Behind each propeller of our vehicle the water needs a smooth end to the hub. That is this part: six a vehicle, 300 a year. It turns with the propeller at up to 3,600 rpm, flooded, in fresh and sea water.

Measure from the propeller's flat end face, going aft. The hub is 40 mm in diameter; its last 1.5 mm before that face is a centring step, 35 mm in diameter. Two clearance holes for M3 pass through the face on a 10 mm radius, opposite each other. The threads behind them begin 3 mm below the face and are 5 mm deep. The same two screws must hold propeller and cone, and a crew undoes them on the quay with a straight hex key from behind. Two 4 mm flushing holes lie at right angles to the screws, also on a 10 mm radius. Water must get through them.

A hollow, light shape with deep screw wells is awkward to mould but easy to print in PA12, which needs no tool and no painting against corrosion.

The outside leaves the 40 mm hub without a corner and curves to a point 41 mm behind it, so the flow closes gradually. A rim 1.2 mm high fits over the step with 0.2 mm play a side. It is 0.3 mm shorter than the step, so the cone seats with its two screw bosses on the step's flat face, and not on its rim.

Inside it is hollow, with a wall of 2.3 mm at the base. The bosses, 8.8 mm in diameter, stand opposite each other, which keeps the part in balance. The screw heads sit 4 mm behind the propeller's face: 4 + 3 + 5 mm makes an M3 × 12 fill the thread exactly. Wells 6.4 mm wide run straight aft for the key.

Two 4 mm holes continue the flushing holes through the cone, so water passes and most of the air leaves. On the two heave thrusters the cone points up, and about 0.6 cm³ of air stays in its tip, beyond the holes. That lifts by 0.6 g and lies about the axis, so it does no harm.

The model, in build123d:

```python
"""Tail cone."""

from functools import cache
from build123d import *

CLEARANCE = {2.5: 2.9, 3: 3.4, 4: 4.5, 5: 5.5}  # ISO 273, medium
HUB_R, HUB_BORE_R, PRINT_PLAY = 20, 17.5, 0.2  # the play is a side's
ROTOR_BACK = -8
ROTOR_HOLES_R = 10
FLUSH_HOLE = 4
PROP_WALL = 3
TAIL_TIP = -52
CONE_WALL = 2.5
TAIL_BASE, TAIL_STEP, TAIL_SCREW_Z, SCREW_BOSS_R = ROTOR_BACK - PROP_WALL, 1.5, -15, 4.4
BELOW = (Align.CENTER, Align.CENTER, Align.MAX)


def half_section(points, rounds=()):
    """Half of a turned piece, through its axis z. points: (radius, z), or (radius, z, chamfer); rounds: (radius, z, fillet)."""
    with BuildSketch(Plane.XZ) as section:
        Polygon(*[p[:2] for p in points], align=None)
        for p in points:
            if len(p) > 2:
                chamfer(section.vertices().sort_by_distance((*p[:2], 0))[0], p[2])
        for p in rounds:
            fillet(section.vertices().sort_by_distance((*p[:2], 0))[0], p[2])
    return section.sketch


def band(d0, d1, z0, z1):
    """The half section of a plain ring."""
    return half_section([(d0 / 2, z0), (d1 / 2, z0), (d1 / 2, z1), (d0 / 2, z1)])


def drill(d, depth):
    Cylinder(d / 2, depth, align=BELOW, mode=Mode.SUBTRACT)


def ogive(r, base, tip):
    """The half section of a cone's outside or inside."""
    with BuildSketch(Plane.XZ) as section:
        with BuildLine():
            Polyline((0, tip), (0, base), (r, base))
            TangentArc((r, base), (0, tip), tangent=(0, tip - base))
        make_face()
    return section.sketch


@cache
def make_tail_cone():
    """It turns with the propeller, centred on its step; the same two screws hold both, and are reached along the axis.
    The propeller's end face lies on z = -11, and aft is toward -z."""
    with BuildPart() as room:
        revolve(ogive(HUB_BORE_R + PRINT_PLAY, TAIL_BASE, TAIL_TIP + 2 * CONE_WALL), Axis.Z)
        with Locations((0, 0, TAIL_BASE)):
            with PolarLocations(ROTOR_HOLES_R, 2):
                drill(2 * SCREW_BOSS_R, TAIL_BASE - TAIL_TIP)
    with BuildPart() as part:
        revolve(ogive(HUB_R, TAIL_BASE, TAIL_TIP), Axis.Z)
        revolve(band(2 * (HUB_BORE_R + PRINT_PLAY), 2 * HUB_R, TAIL_BASE, TAIL_BASE + TAIL_STEP - 0.3), Axis.Z)
        add(room.part, mode=Mode.SUBTRACT)
        with Locations((0, 0, TAIL_BASE)):
            with PolarLocations(ROTOR_HOLES_R, 2):
                drill(CLEARANCE[3], TAIL_BASE - TAIL_SCREW_Z)
            with PolarLocations(ROTOR_HOLES_R, 2, 90):
                drill(FLUSH_HOLE, TAIL_BASE - TAIL_TIP)
        with Locations((0, 0, TAIL_SCREW_Z)):
            with PolarLocations(ROTOR_HOLES_R, 2):
                drill(BUTTON_HEADS[3][0] + 0.7, TAIL_SCREW_Z - TAIL_TIP)
    return part.part


BUTTON_HEADS = {3: (5.7, 1.65, 2), 4: (7.6, 2.2, 2.5), 5: (9.5, 2.75, 3), 8: (14, 4.4, 5)}  # ISO 7380

result = make_tail_cone()
```
